- Insulates a robot's two charging contacts from the metal face they pass through. One piece lies on each side of the face: 3,000 a year.
- Datum: the point midway between the contacts, which are 15 either side.
- Face: aluminium, 3 thick, with a slot of 50 × 20 round the datum and holes of 4.5 at 36 either side.
- Contacts: brass, head 20 across. The shank is 10 in diameter with flats 8 across, and 15.3 long from head to shoulder. The shoulder must stand proud of the inner piece, so that the nut clamps metal only.
- The nut is tightened to 3 N m; the contact must not turn.
- Hose couplings begin 47 either side before the face, and their nuts 46 either side behind it.
- 24 V, 17 A, splashes.

The shank sets the thickness. Two blocks of 6 mm and the 3 mm face make 15, so the shoulder stands 0.3 proud and no plastic creeps inside the electrical joint. Sheet sold as 6 mm can run 0.5 over, and two such blocks would bury the shoulder by 0.7. So each block is faced to 6 +0/−0.1 from 8 mm sheet.

I chose the glass-epoxy laminate FR-4, which takes up hardly any water, insulates when splashed and goes out by itself once lit (UL 94 V-0). Acetal stands splashes as well, but it burns on (UL 94 HB), and a bad joint at 17 A can light it while the robot charges unwatched.

A flat plate needs no mould at this volume. FR-4 chars under a laser, so it is milled with a 2 mm cutter, and the two screw holes are drilled.

Each contact hole copies the shank, 10.2 across with flats at 8.2, and so stops it turning. Both blocks share the torque. On 12 mm of length, each half flat of 3 mm takes 3,000 / (2 × 2) = 750 N, a mean of 21 MPa.

At 86 × 30 the block covers the slot and backs the 20 mm heads fully. It ends 4 mm short of the couplings and 3 mm short of their nuts. The same piece serves both sides.

CAD program (CadQuery, mm):

```python
"""Contact block, of FR-4 laminate. One lies before the metal face and one behind it. They keep the contacts from turning, and the contacts and their cables' lugs off the metal."""

import math

import cadquery as cq

CONTACT_X = 15
CONTACT_SCREW = 36
BLOCK_T = 6
CONTACT_SHANK = (10, 8, 15.3)
SIDES = (-1, 1)


def shaft_flats(d, across):
    r, v = d / 2, across / 2
    u = math.sqrt(r**2 - v**2)
    return (
        cq.Workplane("XY")
        .moveTo(-u, -v)
        .lineTo(u, -v)
        .threePointArc((r, 0), (u, v))
        .lineTo(-u, v)
        .threePointArc((-r, 0), (-u, -v))
        .close()
    )


d, across, _ = CONTACT_SHANK
insulator = (
    cq.Workplane("XY")
    .box(86, 30, BLOCK_T, centered=(True, True, False))
    .edges("|Z")
    .fillet(4)
    .faces(">Z")
    .workplane(origin=(0, 0, BLOCK_T))
    .pushPoints([(s * CONTACT_SCREW, 0) for s in SIDES])
    .hole(2 * 2.25)
)
shank = shaft_flats(d + 0.2, across + 0.2).extrude(BLOCK_T)
for s in SIDES:
    insulator = insulator.cut(shank.translate((s * CONTACT_X, 0, 0)))

result = insulator
```
